- Closes the base of a tabletop motion platform from below, stands it on the table and carries its main circuit board.
- Datum: centre of the base, y to the rear, heights from the drum's lower end.
- Drum above: Ø267 outside, Ø251 inside, six M3 threads on a 129.5 mm radius at 0°, 60° and so on. The plate must centre it.
- Rear panel: two M3 threads at x ±45.5, y 117, also at height 0.
- Board: underside at height 5, on 10 mm spacers at x ±35 and y −30, 27 and 98, screwed from below with M3 button heads.
- Bought stick-on rubber feet, Ø12 × 3 mm. The tipping line must lie at least 120 mm from the centre in every direction.
- Nothing but rubber may touch the table.
- The machine weighs about 5.6 kg and carries 2 kg, indoors.
- 20 a year; the shop's printers reach 240 mm.

The plate is wider than the printers, so it is routed from ABS sheet, underside first. It is 272 mm across and 12 mm thick.

A recess 2 mm deep and Ø267.4 centres the drum with 0.2 mm of play a side. Inside it a Ø226 well leaves a 5 mm floor. That puts the floor 5 mm below the drum's end, where the 10 mm spacers need it. The thick ring outside the well takes the drum and panel screws; their heads sink into counterbores that leave 5 mm of plate to clamp.

The board screws' heads sink 2 mm into the floor, which leaves 3 mm under them.

Twelve feet on a 128 mm radius put the tipping line 128 × cos 15° = 124 mm out. Their seats are 2 mm deep, which locates the feet and holds the plate 1 mm off the table.

CAD program (CadQuery, mm):

```python
"""Bottom plate. z = 0 is its underside, 10 mm below the drum's lower end."""

import math
import cadquery as cq

WAIST_D = 267
PLATE_D, PLATE_T, PLATE_Z = 272, 12, 1
PLATE_RECESS, PLATE_FLOOR, PLATE_WELL_D = 2, 5, 226
PLATE_GRIP, FLOOR_GRIP = 5, 3  # plate left under the screws' heads
SEAM = 0.2  # play a side of all that sits in a recess
EDGE = 1  # chamfer on the plate's upper outer edge
DRUM_SCREW_R = 129.5
RUBBER_D, RUBBER_T, RUBBER_R, RUBBER_COUNT = 12, 3, 128, 12
PANEL_SCREWS = [(x, 117) for x in (-45.5, 45.5)]
MAIN_HOLES = [(x, y) for y in (-30, 27, 98) for x in (-35, 35)]
M3_CLEAR = 3.4
M3_BORE = 6.5


def polar(radius, angle):
    return radius * math.cos(math.radians(angle)), radius * math.sin(math.radians(angle))


def ring(radius, count, start=0):
    return [polar(radius, start + 360 * k / count) for k in range(count)]


DRUM_SCREWS = ring(DRUM_SCREW_R, 6)
PLATE_SCREWS = DRUM_SCREWS + PANEL_SCREWS
RUBBER_FEET = ring(RUBBER_R, RUBBER_COUNT, 180 / RUBBER_COUNT)

plate = (  # routed from sheet, being wider than the printer
    cq.Workplane("XY")
    .circle(PLATE_D / 2)
    .extrude(PLATE_T)
    .faces(">Z")
    .edges()
    .chamfer(EDGE)
    .faces(">Z")
    .workplane()
    .hole(WAIST_D + 2 * SEAM, PLATE_RECESS)
    .faces(">Z")
    .workplane()
    .hole(PLATE_WELL_D, PLATE_T - PLATE_FLOOR)
)
plate = (
    plate.faces("<Z")
    .workplane()
    .pushPoints([(x, -y) for x, y in PLATE_SCREWS])
    .cboreHole(M3_CLEAR, M3_BORE, PLATE_T - PLATE_RECESS - PLATE_GRIP)
    .faces("<Z")
    .workplane()
    .pushPoints([(x, -y) for x, y in MAIN_HOLES])
    .cboreHole(M3_CLEAR, M3_BORE, PLATE_FLOOR - FLOOR_GRIP)
    .faces("<Z")
    .workplane()
    .pushPoints(RUBBER_FEET)
    .hole(RUBBER_D + 2 * SEAM, RUBBER_T - PLATE_Z)
)

result = plate
```
